A panel filter of 200 × 400 mm goes up from below into a 202 × 402 mm opening in a steel deck, whose corners have a radius of 2 mm. Stops in the hood above the deck hold it down, with its underside level with the deck's. A removable frame holds it from below, its top face 3 mm under the deck and its own opening 182 × 382 mm. Dusty air comes up through the frame, and none may pass round the filter: neither between filter and frame nor through the gap at the deck's edge. Nut heads stand under the deck from 125 mm either side of the middle, across the filter's short way, and from 213 mm along its long way. The frame comes off at every filter change. Make 1,000 a year.

There are two leak paths, under the filter's rim and at the deck's edge, and both faces lie at the same height. One flat ring of soft foam can therefore seal both at once.

It is 186 × 386 mm inside and 15 mm wide, so along its sides it reaches 7 mm in under the filter and 7 mm out under the deck, and bridges the 1 mm gap between them. Inside, it keeps 2 mm back from the frame's opening and doesn't hang into the air stream. Its outer edge, 108 mm from the middle across the short way and 208 mm along the long way, stays clear of the nuts.

At its four corners the ring has an outer radius of 8 mm and reaches 7.4 mm under the deck. A ring of even width would have 25 mm there, which leaves only 0.4 mm under the deck, and a small shift of foam or frame would open a leak.

The foam is 4.5 mm thick and is squeezed to the 3 mm gap, by a third, which takes up small waves in the sheet. It is cut from sheet on a steel-rule die and glued to the frame, so it comes out with the frame and can be wiped or renewed at a filter change.

The model, in CadQuery:

```python
"""Filter seat. Lies under both the filter's rim and the edge of the deck's opening."""

import cadquery as cq

FILTER_SIZE = (200, 400, 50)
SEAT_T = 4.5
SEAT_W = 15
SEAT_R = 8  # its outer corners: small, so that they too reach well under the deck

length, width = (size - SEAT_W + 1 for size in FILTER_SIZE[:2])

opening = cq.Workplane("XY").rect(length, width).extrude(SEAT_T).edges("|Z").fillet(10)

result = (
    cq.Workplane("XY")
    .rect(length + 2 * SEAT_W, width + 2 * SEAT_W)
    .extrude(SEAT_T)
    .edges("|Z")
    .fillet(SEAT_R)
    .cut(opening)
)
```
